Give a mecanum roller its grip. The tread sits on a polypropylene core 6.6 mm across, between two 7.8 mm flanges 16.6 mm apart, and must not slip or come off. Ten such rollers form a wheel that should roll as a 60 mm circle: each roller's middle is 24.3 mm from the wheel's axle, and its axis leans 42 degrees from it. The pocket round the roller is 12.2 mm across. A 0.45 kg toy car runs on hard, sometimes wet floors, and its makers need eight million treads a year.

At its middle the tread must reach from 24.3 to 30 mm, so it is 11.4 mm across. Further along, the leaning axis moves away from the axle: 7.4 mm from the middle it is √(24.3² + (7.4 sin 42°)²) = 24.8 mm out, which leaves 5.2 mm. So the tread is barrelled down to 10.4 mm there. A plain cylinder would stand proud at its ends and make the wheel bump.

It is TPE for grip, moulded straight over the core so that it bonds, with the flanges holding its ends. The wall is 2.4 mm at the middle and 1.9 mm at the shoulders, thick enough to give a little on a hard floor. The ends round off to just above the flanges, so no soft edge rubs on the hub.

The mould parts round the middle, where the barrel is widest, and both halves draw off freely.

CAD program (CadQuery, mm):

```python
"""Roller sleeve. Soft tread, barrelled so that the wheel's outline is a circle."""

import cadquery as cq

SLEEVE_D, SLEEVE_END_D, SLEEVE_LENGTH = 11.4, 10.4, 16.6
CORE_D = 6.6
FLANGE_D = 7.8

half, shoulder = SLEEVE_LENGTH / 2, SLEEVE_LENGTH / 2 - 0.9
sleeve = (
    cq.Workplane("XZ")
    .moveTo(SLEEVE_END_D / 2, -shoulder)
    .threePointArc((SLEEVE_D / 2, 0), (SLEEVE_END_D / 2, shoulder))
    .radiusArc((FLANGE_D / 2 + 0.3, half - 0.05), -1.2)
    .lineTo(FLANGE_D / 2, half)
    .lineTo(CORE_D / 2, half - 0.2)
    .lineTo(CORE_D / 2, 0.2 - half)
    .lineTo(FLANGE_D / 2, -half)
    .lineTo(FLANGE_D / 2 + 0.3, 0.05 - half)
    .radiusArc((SLEEVE_END_D / 2, -shoulder), -1.2)
    .close()
    .revolve(360, (0, 0, 0), (0, 1, 0))
)

result = sleeve
```
